Each of the drone's four wing servos sits on a flat cover that closes a window in the wing's lower skin. The skin is only 0.7 mm thick and can't hold screws, so something inside must take them and stiffen the edge. 240 a year.

The window is 44 mm along the hinge and 46 mm across it, with 3 mm corners. The cover outside is 62 x 54 mm and 1.2 mm thick. Its two 2.2 x 8 mm tapping screws stand beside the middles of the window's 46 mm sides, 53 mm apart along the hinge, and pass 3 mm holes in the skin. The skin is slightly curved; the cover is flat.

At stall the servo pushes its rod with 47 N across the hinge. The rod's line lies 16 mm from the window's middle, toward one screw, so that screw sees about 38 N sideways and the other 9 N. The servo comes out for service now and then. Nothing may reach into the window.

The screws need depth only at two places, and the window's edge needs stiffness all round. So this is a flat ring with two bosses, sintered in PA12 lying flat, which holds tapping screws well and needs no mould at this number.

The ring is 62 x 54 mm, the same as the cover, round a 44 x 46 mm opening that matches the window. That leaves 9 mm on the screws' sides and 4 mm on the others. It is 4.5 mm thick, so the skin stays flat when the cover is drawn up.

The bosses are 7 mm across and 6.5 mm high. An 8 mm screw loses 1.2 mm in the cover and about 1 mm in the skin and glue, so nearly 6 mm bites. The 1.7 mm holes suit a 2.2 mm thread.

The underside is plain and flat. It is bedded in about 0.35 mm of epoxy, which takes up the skin's curve.

CAD program (CadQuery, mm):

```python
"""Servo frame. Bonded inside the lower skin round the window"""

import cadquery as cq

BAY_WINDOW = (44, 46)
BAY_FRAME = (62, 54)
BAY_SCREWS = 53
BAY_FRAME_THICK = 4.5
BAY_BOSS = (7, 6.5)

window = cq.Workplane("XY").rect(*BAY_WINDOW).extrude(BAY_FRAME_THICK).edges("|Z").fillet(3)
bosses = cq.Workplane("XY").rarray(BAY_SCREWS, 1, 2, 1).circle(BAY_BOSS[0] / 2).extrude(BAY_BOSS[1])

frame = (
    cq.Workplane("XY")
    .rect(*BAY_FRAME)
    .extrude(BAY_FRAME_THICK)
    .edges("|Z")
    .fillet(5)
    .cut(window)
    .union(bosses)
    .faces(">Z")
    .workplane(origin=(0, 0, 0))
    .rarray(BAY_SCREWS, 1, 2, 1)
    .hole(2 * 0.85)
)

result = frame
```
